Seed falls from a drone's hopper onto this spinning part, which has to fling it outward at 9 m/s or more at the rim. It hangs on a gear motor that turns at 1,100 rpm and is rated at 0.6 N m; the motor's 8 mm shaft has a flat 3 mm from its centre, ends 17.5 mm below the motor's face and has an M4 thread in its end. Up to 0.08 kg of seed a second drops between 21 and 56 mm from the axis, some of it dressed with abrasive coatings, and the yearly need is 1,000.

At 1,100 rpm a rim speed of 9 m/s needs at least 156 mm across. I go to 186 mm, which gives 10.7 m/s and leaves over 30 mm of vane beyond the outermost seed to bring it up to speed. Throwing 0.08 kg/s takes only about 0.08 N m.

Six straight vanes run out from the hub, so the seed lands between them. They stand 11.5 mm above a 2.5 mm plate and are 1.8 mm thick at the top, with draft. Their outer ends lean in slightly, so the disc leaves its mould cleanly. Glass-filled nylon is stiff at this thickness and doesn't rust. Abrasive coatings will wear it, though, and I have no figure for how fast. So the disc is a wear part: look at it at each cleaning, and replace it once a vane or the plate is worn down to 1 mm anywhere.

The hub rises to 18 mm, which stops it 2 mm short of the motor. Its flatted socket takes the torque. The shaft's end rests on the 2.5 mm floor, and one M4 screw from below clamps that floor to it, so the disc comes off for cleaning. Nylon creeps under the screw's head and the clamping force fades, and nothing else keeps the disc from dropping off. The screw is therefore set with medium threadlocker, fresh each time it goes back in.

CAD program (FreeCAD, mm):

```python
"""Spreader disc, vanes up. Z = 0 is its underside, 20 mm below the motor's face."""

import math
import FreeCAD as App
import Part
from FreeCAD import Vector

WALL_FILLET = 1.3
DISC_D = 186


def polar(r, degrees):
    return Vector(r * math.cos(math.radians(degrees)), r * math.sin(math.radians(degrees)), 0)


def circle_of(r, count, start=0):
    return [polar(r, start + 360 * k / count) for k in range(count)]


def cone(d_start, d_end, start, end):
    return Part.makeCone(d_start / 2, d_end / 2, end - start, Vector(0, 0, start))


def ribs(lines, tip, root, thickness=1.5):
    """Drafted ribs along lines of the plan, from the height of their tip to that of their root."""
    grow, walls = abs(root - tip) * math.tan(math.radians(0.6)), []
    section = [(-thickness / 2 - grow, root), (thickness / 2 + grow, root), (thickness / 2, tip), (-thickness / 2, tip)]
    for a, b in lines:
        run = b - a
        side = Vector(0, 0, 1).cross(run)
        side.normalize()
        points = [a + side * x + Vector(0, 0, z) for x, z in section]
        walls.append(Part.Face(Part.makePolygon(points + points[:1])).extrude(run))
    return walls


def inside_corners(piece):
    """The edges at the foot of the vanes and boss, and those where the vanes meet the boss."""
    edges = []
    for edge in piece.Edges:
        z = edge.CenterOfMass.z
        at_foot = abs(z - 2.5) < 0.01 and edge.Length < DISC_D / 2
        at_boss = 2.6 < z < 14.1 and all(math.hypot(v.X, v.Y) < 7.1 for v in edge.Vertexes)
        if at_foot or at_boss:
            edges.append(edge)
    return edges


def flatted(d, flat, z, height):
    """A round bar with one flat."""
    bar = Part.makeCylinder(d / 2, height, Vector(0, 0, z))
    return bar.cut(Part.makeBox(d, d, height, Vector(flat, -d / 2, z)))


disc = Part.makeCylinder(DISC_D / 2, 2.5)
vanes = ribs(zip(circle_of(6, 6), circle_of(DISC_D / 2 - 2, 6)), 14, 2, 1.8)
envelope = cone(DISC_D + 2, DISC_D - 10, 0, 15)
vanes = [vane.common(envelope) for vane in vanes]
boss = cone(14, 13.4, 2, 18)

part = disc.multiFuse(vanes + [boss]).removeSplitter()
part = part.makeFillet(WALL_FILLET, inside_corners(part))
part = part.cut(flatted(8, 3, 2.5, 16))
part = part.cut(Part.makeCylinder(4.5 / 2, 3))

result = part.removeSplitter()
Part.show(result)
```
